Eight lithium cells stand in a row in a case that two people lower into a vehicle by its ends. This piece is the case's floor and both end walls, 120 a year. The finished case weighs about 37 kg.

Measure from the middle of its underside, with x along the row. Each cell is 54 x 174 x 200 mm, at 58 mm pitch, on a 1 mm liner. A 3 mm foam pad, squeezed to 2 mm, lies between the last cell and each end wall, and presses on the wall with about 25 kPa. Side panels are welded on at y = ±88.5 mm. The lid drops in between the end walls, from z = 256 to 258 mm.

Each end wall carries a power socket with an M25 neck and a 6 mm lock nut, at y = 20, z = 232. Deck beams cross 380 mm above the underside. It is dry, but shakes on rough ground.

The lifting force should reach the floor without passing through a weld. So floor and ends are one U, laser cut and folded from 3 mm 5052-H32, which is light and welds well to the side panels.

Eight cells at 58 mm need 464 mm inside, which makes 470 mm outside. The width is 177 mm, to meet the side panels.

The foam bows the end walls. Taken as a strip hinged at both side panels, the stress is 6 × (0.025 × 177² / 8) / 3² = 65 MPa, about a third of yield.

Both ends rise to 296 mm, 38 mm above the lid, and serve as ears. Each has a 20 mm hole for a hook, centred at z = 276, and its top corners are rounded to 20 mm for hands. A 25.3 mm hole in each end takes the power socket, low enough for its nut to clear the lid.

The part in CadQuery (millimetres):

```python
"""Battery tub."""

import cadquery as cq

CELL = (54, 174, 200)
CELL_GAP = 4
CELLS = 8
CELL_PITCH = CELL[0] + CELL_GAP
TUB_T = 3
PACK_HALF = CELLS * CELL_PITCH / 2 + TUB_T
PACK_IN = 88.5
PACK_H = 256
PACK_EAR = 40
PACK_POST_Y = 20
PACK_POST_Z = 232


def make_battery_tub():
    """Its ends stand above the lid, as lifting ears."""
    top = PACK_H + PACK_EAR
    inside = (
        cq.Workplane("XY", origin=(0, 0, TUB_T))
        .box(2 * (PACK_HALF - TUB_T), 2 * PACK_IN, top - TUB_T, centered=(True, True, False))
        .edges("|Y and <Z").fillet(TUB_T)
    )
    holes = (
        cq.Workplane("YZ")
        .moveTo(0, top - PACK_EAR / 2).circle(20 / 2)
        .moveTo(PACK_POST_Y, PACK_POST_Z).circle(25.3 / 2)
        .extrude(PACK_HALF + TUB_T, both=True)
    )
    return (
        cq.Workplane("XY")
        .box(2 * PACK_HALF, 2 * PACK_IN, top, centered=(True, True, False))
        .edges("|Y and <Z").fillet(2 * TUB_T)
        .cut(inside)
        .edges("|X and >Z").fillet(20)
        .cut(holes)
    )


result = make_battery_tub()
```
